- The fixed core of a drone's outrunner motor: it joins stator and bearings to the arm. Heights are from the arm's top face, on the motor's axis.
- Arm: four M3 screws come up on a 19 mm circle and reach 4 mm above the face.
- Two 6 x 12 x 4 mm bearings: the lower one's bottom face at 1.5, the upper one's top face at 13.5.
- Stator: 14.04 mm bore, from 7 to 14, bonded on. Its wire joints hang down to 4.9, beyond 8.9 mm radius.
- Loads: 25 N upward through the lower bearing; 0.40 N·m peak on the stator.
- The rotor's air gap is only 0.18 mm, so bearings and stator must run true to each other.
- 4,000 a year, for outdoor use.

Concentricity leads here, so the bearing seats and the stator's diameter are turned on one piece of 7075-T6, and the foot is then milled to shape.

A land with a 10.6 mm bore stands between the bearings, from 5.5 to 9.5. The lower bearing pushes up against it, so thrust goes into solid metal instead of the press fit. The seats are 11.986 mm for a light press.

Outside, a 14 mm tube carries the stator, which rests on a 15.6 mm shoulder at height 7. The tube's wall over the upper bearing is 1 mm. The bond is hardly loaded: 0.40 N·m at 7 mm radius is 57 N over 308 mm², or 0.2 MPa.

The foot is four round lugs, tapped M3 and 4 mm high. That uses the whole reach of the screws and stays 0.9 mm below the stator's wiring.

The part in build123d (millimetres):

```python
"""Motor base."""

import math
from build123d import *

MOTOR_PCD = 19  # motor foot: four M3 on a 19 mm circle
FOOT_H, LUG_R, FOOT_HUB_D = 4, 2.8, 15.6
TUBE_D, TUBE_H, LAND_D = 14, 14.3, 10.6
BEARING_OD = 12
BEARING_W = 4
SEAT_R = (BEARING_OD - 0.014) / 2  # 12 N7
LOWER_BEARING_Z, UPPER_BEARING_Z = 1.5, 9.5
STATOR_Z = 7


def outline(points, radius=0.0, plane=Plane.XY):
    """A closed outline through points (x, y) or (x, y, corner radius)."""
    if sum(a[0] * b[1] - a[1] * b[0] for a, b in zip(points, points[1:] + points[:1])) < 0:
        points = points[::-1]
    corners = [(Vector(x, y), own[0] if own else radius) for x, y, *own in points]
    with BuildSketch() as sketch:
        Polygon(*[p for p, _ in corners], align=None)
        for r in sorted({r for _, r in corners if r}):
            fillet([v for v in sketch.vertices() if any(own == r and (Vector(v) - p).length < 1e-6 for p, own in corners)], r)
    return plane * sketch.face()


def section(points):
    """A half section (radius, height) to revolve about z."""
    return outline(points, plane=Plane.XZ)


def foot_outline():
    with BuildSketch() as foot:
        Circle(FOOT_HUB_D / 2 + 0.2)
        for turn in (45, 135):
            SlotCenterToCenter(MOTOR_PCD, 2 * LUG_R, rotation=turn)
        fillet([v for v in foot.vertices() if math.hypot(v.X, v.Y) < FOOT_HUB_D / 2 + 0.5 and abs(v.Y) > 0.1], 2.2)
    return foot.sketch


BASE_SECTION = [(SEAT_R + 0.3, 0), (FOOT_HUB_D / 2, 0), (FOOT_HUB_D / 2, STATOR_Z), (TUBE_D / 2, STATOR_Z), (TUBE_D / 2, TUBE_H - 0.3),
                (TUBE_D / 2 - 0.3, TUBE_H), (SEAT_R + 0.3, TUBE_H), (SEAT_R, TUBE_H - 0.3), (SEAT_R, UPPER_BEARING_Z),
                (LAND_D / 2, UPPER_BEARING_Z), (LAND_D / 2, LOWER_BEARING_Z + BEARING_W), (SEAT_R, LOWER_BEARING_Z + BEARING_W), (SEAT_R, 0.3)]

with BuildPart() as base:
    extrude(foot_outline(), FOOT_H)
    Hole(FOOT_HUB_D / 2 - 0.5)
    revolve(section(BASE_SECTION), Axis.Z)
    with PolarLocations(MOTOR_PCD / 2, 4, 45):
        Hole(1.5)

result = base.part
```
